Four of these hold a basket under a gripper's lid. Datum: the gripper's axis and the lid's upper face; x outward, z down to the basket; mm.

- Two links, one on each side, drive it by an 8 mm pin at x 108.6, z −12.1 when gripped. Opening moves it 20.5 inward; the links then push at 43°.
- It slides in an acetal channel 12.6 wide, from z −21.2 to −3 and x 120 to 204. A 3 mm acetal sheet covers the lid out to x 246.
- A slot 14 wide, x 173.5 to 219.5, leads down through the 6 mm lid.
- The basket's rim is 4 thick with an inner radius of 219. Pads under the lid reach z 16 and must be squeezed by 2, with 360 N per jaw.

The basket must stay held without air. A hard stop adds up to 560 N. It works in rinse water. 1,200 a year.

The jaw has the shape of a clamp: a bar above the lid, a leg through the slot and a claw under the rim. All of it lies in one plane, so it comes from 12 mm stainless plate, laser cut with stock. Its edges slide on acetal, so they are then milled all round. Its faces stay as rolled. Hot-rolled plate can come thicker than the 12.6 mm channel, so it is ordered at 12.4 mm at most.

The claw's flat land lies at z 18, which leaves the pads squeezed by 2 mm. The load then stands square to the jaw's travel and cannot push it open. Beyond x 226 a 15 degree ramp draws the rim up. Open, the tip is at 216.5 and passes the rim by 2.5 mm.

The bar runs out to x 246, beyond the claw, so the claw's pull cannot tip it. At 920 N the 16 mm leg sees about 32 MPa.

Fully open, the pin is 32 mm outside the guide. At a friction of 0.25, sliding then takes about 0.4 of the thrust, so the jaw does not jam. A second hole serves for clamping during milling.

The part in CadQuery (millimetres):

```python
"""Jaw, drawn flat: x is the brief's x, y is the brief's z plus 352 (it counts from the tool flange), z is the plate's thickness."""

import math
import cadquery as cq

CLEAR = {3: 3.4, 4: 4.5, 5: 5.5, 6: 6.6, 8: 9, 10: 11, 12: 13.5, 16: 17.5, 20: 22}

TOP_T = 14
MOUNT_T = 12
POST_L = 163
MOUNT_Z = TOP_T + POST_L
LID_Z = MOUNT_Z + MOUNT_T + POST_L
LID_T = 6
JAW_T = 12
JAW_BAR = 18
LINK_L = 80
LINK_R = 9
PIN_D = 8
GUIDE_PLAY = 0.2
SOLE_T = 3
LINK_RISE = 15
CROSSHEAD_PIN = 30
JAW_PIN_Z = LID_Z - SOLE_T - (GUIDE_PLAY + JAW_BAR) / 2
JAW_PIN_X = CROSSHEAD_PIN + math.sqrt(LINK_L**2 - LINK_RISE**2)
PAD_T = 10
PAD_SQUEEZE = 2
RIM_Z = LID_Z + LID_T + PAD_T - PAD_SQUEEZE
RIM_T = 4
LEG_IN, LEG_OUT, JAW_NOSE, JAW_ROOT = 199, 215, 246, 3.5
CLAW_Z, CLAW_T, CLAW_LAND, CLAW_TIP, CLAW_RAMP = RIM_Z + RIM_T, 15, 226, 237, 15
JAW_TOP, JAW_UNDER = JAW_PIN_Z - JAW_BAR / 2, JAW_PIN_Z + JAW_BAR / 2
CLAW_TIP_Z = CLAW_Z + (CLAW_TIP - CLAW_LAND) * math.tan(math.radians(CLAW_RAMP))

# corners (x, y, r) of an anticlockwise polygon
JAW_OUTLINE = [
    (JAW_PIN_X - LINK_R, JAW_TOP, 4),
    (JAW_NOSE, JAW_TOP, 4),
    (JAW_NOSE, JAW_UNDER, 2),
    (LEG_OUT, JAW_UNDER, JAW_ROOT),
    (LEG_OUT, CLAW_Z, JAW_ROOT),
    (CLAW_LAND, CLAW_Z, 10),
    (CLAW_TIP, CLAW_TIP_Z, 1.5),
    (CLAW_TIP, CLAW_Z + CLAW_T / 2, 2),
    (CLAW_LAND, CLAW_Z + CLAW_T, 4),
    (LEG_IN, CLAW_Z + CLAW_T, 6),
    (LEG_IN, JAW_UNDER, JAW_ROOT),
    (JAW_PIN_X - LINK_R, JAW_UNDER, 4),
]

jaw = cq.Workplane("XY").polyline([(x, y) for x, y, r in JAW_OUTLINE]).close().extrude(JAW_T)
for x, y, r in JAW_OUTLINE:
    jaw = jaw.edges("|Z").edges(cq.selectors.NearestToPointSelector((x, y, JAW_T / 2))).fillet(r)

# pin
jaw = jaw.faces(">Z").workplane(origin=(JAW_PIN_X, JAW_PIN_Z, JAW_T)).hole(PIN_D)

# fixture screw
jaw = jaw.faces(">Z").workplane(origin=((LEG_IN + LEG_OUT) / 2, JAW_PIN_Z, JAW_T)).hole(CLEAR[6])

result = jaw
```
